- Bearing face on a packer's front wall, against which a wheeled conveyor is pushed by hand. Datum: the machine's centre line and the floor.
- The wall is 4 mm painted steel sheet.
- A second bearing face, 173 mm to the right of the centre line, stands 4 mm proud of the wall. The conveyor must meet both together.
- A locating bar, 25 mm wide and 116 mm high, is to stand on this pad, centred 152 mm to the left and 298 mm up. It takes the sideways knocks.
- Free room on the wall: 115 to 220 mm left of the centre line, between hose fittings and screw heads, and 171 to 460 mm up.
- Wet, often wiped, within reach of hands.
- One per packer, 30 packers a year.

The conveyor has to touch both faces at once, so the pad is 4 mm thick like the other one. It is laser-cut from S235, which can be welded to the wall and painted with it.

At 84 × 182 mm it leaves room to the fittings and screw heads on either side, and reaches at least 5 mm past the locating bar on every side. Under that bar, wall and pad together make 8 mm of steel, so a knock does not bend the thin wall alone.

The corners have a radius of 3 mm, and the blank is tumbled to break its edges, since hands and cloths pass over it. It has no holes in which product could collect.

The part in CadQuery (millimetres):

```python
"""Dock pad. The origin is the middle of its back, which lies on the wall 173 mm left of the centre line and 270 mm above the floor; x points right, y up, z out of the wall."""

import cadquery as cq

DOCK_T = 4

result = cq.Workplane("XY").rect(84, 182).extrude(DOCK_T).edges("|Z").fillet(3)
```
